This is the wall round the front and both sides of an instrument's lid. Heights are from the cabinet's rim, depths from its front face.

The cabinet is 450 mm wide with 22 mm corner radii, and the lid must be flush with it. The rim is level to 315 mm back, then a slope rises 73 mm over the next 75 mm. The lid ends at 387.5 mm. Its 1 mm top sheet is level at 73 mm from the rear to 280 mm back, then falls 7.3 degrees to the front. The lid shuts with its edge 1 mm above the rim, on foam.

A handle strip, 338 x 24 mm, sits in the middle of the front, its lower edge level with the lid's. Steel plates behind the hinges bring up to 150 N into either side, near the rear. Outside it must look seamless. We build 200 a year.

One strip of 1 mm DC01 makes all three sides. It is laser cut, and the two front corners are rolled to 22 mm outside, so the only outer seam is the one to the top sheet. That is welded and ground flush before powder coating. Mild steel suits this, and the top and hinge plates can be welded to the same metal.

The upper edge follows the top sheet: 36 mm of wall at the front and 72 mm where the top becomes level. The lower edge runs 1 mm above the rim, then climbs at 44 degrees with the same 1 mm gap to the slope, so each side ends almost in a point under the hinges.

In front I cut a notch 338.8 x 24.4 mm, which leaves 0.4 mm round the handle strip for paint. About 12 mm of wall remains above it and ties the two corners together.

CAD program (CadQuery, mm):

```python
"""Lid skirt, in its place on the shut lid. The origin lies midway across the cabinet, 315 mm behind its front face and 261 mm below its rim; y points to the rear, z up."""

from math import atan2, radians, tan
import cadquery as cq

SHEET = 1
WIDTH, LENGTH, CORNER_R = 450, 630, 22
X_SIDE = WIDTH / 2
Y_FRONT = -LENGTH / 2
Z_RIM = 261
Z_DECK = 334
Y_RAMP, Y_DECK = 0, 75  # foot and head of the slope behind the level part of the rim
RAMP = atan2(Z_DECK - Z_RIM, Y_DECK - Y_RAMP)
LID_GAP = 1
LID_SLOPE = 7.3
Y_CREASE, Y_LID_END = -35, 72.5
STRIP_W = 338
STRIP_H = 24


def lid_top_z(y):
    return Z_DECK - (Y_CREASE - y) * tan(radians(LID_SLOPE))


def cabinet_plan(y_end, z):
    """Left wall, front and right wall, with the two round corners."""
    inner_r = CORNER_R - SHEET
    return (
        cq.Workplane("XY", origin=(0, 0, z))
        .moveTo(-X_SIDE, y_end)
        .lineTo(-X_SIDE, Y_FRONT + CORNER_R)
        .tangentArcPoint((CORNER_R, -CORNER_R))
        .lineTo(X_SIDE - CORNER_R, Y_FRONT)
        .tangentArcPoint((CORNER_R, CORNER_R))
        .lineTo(X_SIDE, y_end)
        .lineTo(X_SIDE - SHEET, y_end)
        .lineTo(X_SIDE - SHEET, Y_FRONT + CORNER_R)
        .tangentArcPoint((-inner_r, -inner_r))
        .lineTo(-X_SIDE + CORNER_R, Y_FRONT + SHEET)
        .tangentArcPoint((-inner_r, inner_r))
        .lineTo(-X_SIDE + SHEET, y_end)
        .close()
    )


low, foot = Z_RIM + LID_GAP, Y_RAMP - LID_GAP * tan(RAMP / 2)
side = (
    cq.Workplane("YZ")
    .polyline([
        (Y_FRONT, low),
        (foot, low),
        (Y_LID_END, low + (Y_LID_END - foot) * tan(RAMP)),
        (Y_LID_END, Z_DECK),
        (Y_CREASE, Z_DECK),
        (Y_FRONT, lid_top_z(Y_FRONT)),
    ])
    .close()
    .extrude(X_SIDE, both=True)
)
strip_notch = cq.Workplane("XY", origin=(0, Y_FRONT, low)).box(
    STRIP_W + 0.8, SHEET, STRIP_H + 0.4, centered=(True, False, False)
)
skirt = cabinet_plan(Y_LID_END, low).extrude(Z_DECK - low).intersect(side).cut(strip_notch)

result = skirt
```
